- Clamps one side of a test strip in a vise grip; two face each other.
- Datum: the clamp screw's axis and the grip's middle plane.
- Grip window: 45 mm along the screw axis, 35 mm from mouth to roof; the axis lies 15 mm from the mouth.
- Screw tip: 8 mm diameter, 8.5 mm long, with a round-bottomed groove 6.5 mm in diameter, 4.5 mm from the tip's end. It turns in the jaw and must also pull it back.
- Strip: up to 40 mm wide; the pair must open at least 18 mm.
- Load: 1.5 kN squeeze and 500 N along the strip.
- The jaw must not turn with the screw.
- Laboratory use, wiped clean; 1200 a year.

The teeth must stay sharp while the body stays tough, so I mill the jaw from 420 stainless steel and induction-harden only the teeth, to 50 HRC. The grooves are cut with a 90° cutter, 0.9 mm deep at 2 mm pitch, across the direction of pull.

Two jaws 12 mm thick leave 21 mm of opening in the 45 mm window. A 40 mm width covers the widest strip. The length is 34.9 mm, so the flat heel slides along the window's roof with 0.1 mm of play and stops the jaw turning.

An 8.1 mm hole, 8 mm deep, takes the screw's tip, keeps the thread 0.5 mm off the jaw's back and leaves about 3 mm of steel under the teeth. A 2 mm spring pin crosses beside the tip, 4.3 mm off its axis, and runs in the groove. It draws the jaw back when the screw is opened.

The model, in build123d:

```python
"""Jaw. z runs along the grip screw from the specimen's middle, x toward the heel."""

from build123d import *

WINDOW_H = 35
JAW_T = 12
JAW_W = 40
TOOTH_PITCH = 2
VISE_Z = 15
VISE_TIP = 8
VISE_TIP_IN = 8
TEETH, TOOTH_DEEP, JAW_HOLE, JAW_PIN_D = range(TOOTH_PITCH - VISE_Z, WINDOW_H - VISE_Z - 1, TOOTH_PITCH), 0.9, VISE_TIP + 0.1, 2
JAW_ROOT = 0.5  # radius at the floor of the hole
SPECIMEN_T = 1
HIGH = (Align.CENTER, Align.CENTER, Align.MAX)
LEFT = (-1, 0, 0)
RIGHT = (1, 0, 0)


def facing(way, points, across=None):
    """Places at the points whose z looks the given way, out of the face that is drilled or screwed."""
    return [Plane(origin=p, x_dir=across, z_dir=way).location for p in points]


def block(x0, x1, y0, y1, z0, z1, mode=Mode.ADD):
    with Locations(((x0 + x1) / 2, (y0 + y1) / 2, (z0 + z1) / 2)):
        Box(abs(x1 - x0), abs(y1 - y0), abs(z1 - z0), mode=mode)


def disc(diameter, z0, z1, mode=Mode.ADD):
    with Locations((0, 0, (z0 + z1) / 2)):
        Cylinder(diameter / 2, abs(z1 - z0), mode=mode)


def drill(places, diameter, depth):
    with Locations(*places):
        Cylinder(diameter / 2, depth, align=HIGH, mode=Mode.SUBTRACT)


def end_rims(part):
    """The largest circle at each end of a round piece."""
    rims = part.edges().filter_by(GeomType.CIRCLE).group_by(Axis.Z)
    return [rims[0].sort_by(SortBy.RADIUS)[-1], rims[-1].sort_by(SortBy.RADIUS)[-1]]


JAW_BACK = SPECIMEN_T / 2 + JAW_T
JAW_PIN, JAW_PIN_LONG, JAW_PIN_WAY = (4.3, JAW_BACK - 3.5), 16, 2.5  # keeps the screw's tip; a punch drives it in and out through the wider ways
JAW_PIN_MOUTHS = [(facing(way, [(way[0] * x, *JAW_PIN)]), x - JAW_PIN_LONG / 2) for way, x in ((LEFT, VISE_Z), (RIGHT, WINDOW_H - VISE_Z))]
JAW_PIN_SEAT = facing(LEFT, [(-JAW_PIN_LONG / 2, *JAW_PIN)])

heel, face = WINDOW_H - VISE_Z - 0.1, SPECIMEN_T / 2
with BuildPart() as jaw:
    block(-VISE_Z, heel, -JAW_W / 2, JAW_W / 2, face, JAW_BACK)
    with BuildSketch(Plane.XZ):
        with Locations(*[(x, face) for x in TEETH]):
            RegularPolygon(TOOTH_DEEP, 4)  # serrations
    extrude(amount=JAW_W / 2, both=True, mode=Mode.SUBTRACT)
    disc(JAW_HOLE, JAW_BACK - VISE_TIP_IN, JAW_BACK, Mode.SUBTRACT)
    fillet(end_rims(jaw)[0], JAW_ROOT)
    drill(JAW_PIN_SEAT, JAW_PIN_D, JAW_PIN_LONG)
    for mouth, depth in JAW_PIN_MOUTHS:
        drill(mouth, JAW_PIN_WAY, depth)

result = jaw.part
```
